- The finger lever of a bath tap: it stands up from a round handle and is tilted and swung to set the water.
- Measure everything from the handle's axis.
- Handle: 46 mm across, with a radial 7 mm hole whose full diameter ends 10.4 mm from the axis.
- Fingers need at least 50 mm of lever beyond the handle's surface.
- It swings 50° towards tiles that stand 81 mm from the axis, and mustn't touch them.
- 100 N sideways at the tip must not bend it for good.
- Splashed daily and wiped with bathroom cleaners; fully in view.
- Yearly need: 4,000.

The 7 mm hole sets the weak point. With the tip 90 mm from the axis, 100 N acts 67 mm from the handle's surface: 6,700 Nmm ÷ 34 mm³ = 197 MPa in the neck. That is too close to yield for ordinary brass, so the pin is turned from bright-drawn stainless 303, then chromed.

The neck is 7.02 mm, a press fit of 0.02 mm, with a 0.6 mm lead-in. It goes 12 mm into the handle and stops 0.6 mm short of the end of the hole's full diameter, so it doesn't bottom.

From 30.5 mm outward the pin thickens to 12 mm for the fingers, which leaves 7.5 mm of bare neck above the handle. At 50° of swing the tip's corner lies 90 sin 50° + 6 cos 50° = 73 mm from the axis, 8 mm clear of the tiles.

The model, in FreeCAD:

```python
"""Lever pin."""

import FreeCAD as App
import Part
from FreeCAD import Vector

EDGE, LEAD = 0.3, 0.6  # broken edges; lead-in of the press fit
TIGHT = 0.02
PIN_D = 12
PIN_FOOT = 30.5
PIN_TOP = 90
NECK_D = 7
PIN_TIP = 11

neck = Part.makeCylinder((NECK_D + TIGHT) / 2, PIN_FOOT - PIN_TIP, Vector(0, 0, PIN_TIP))
neck = neck.makeChamfer(LEAD, [e for e in neck.Edges if e.CenterOfMass.z < PIN_TIP + LEAD])

shank = Part.makeCylinder(PIN_D / 2, PIN_TOP - PIN_FOOT, Vector(0, 0, PIN_FOOT))
shank = shank.makeChamfer(EDGE, [e for e in shank.Edges if e.isClosed()])

result = neck.fuse(shank).removeSplitter()
Part.show(result)
```
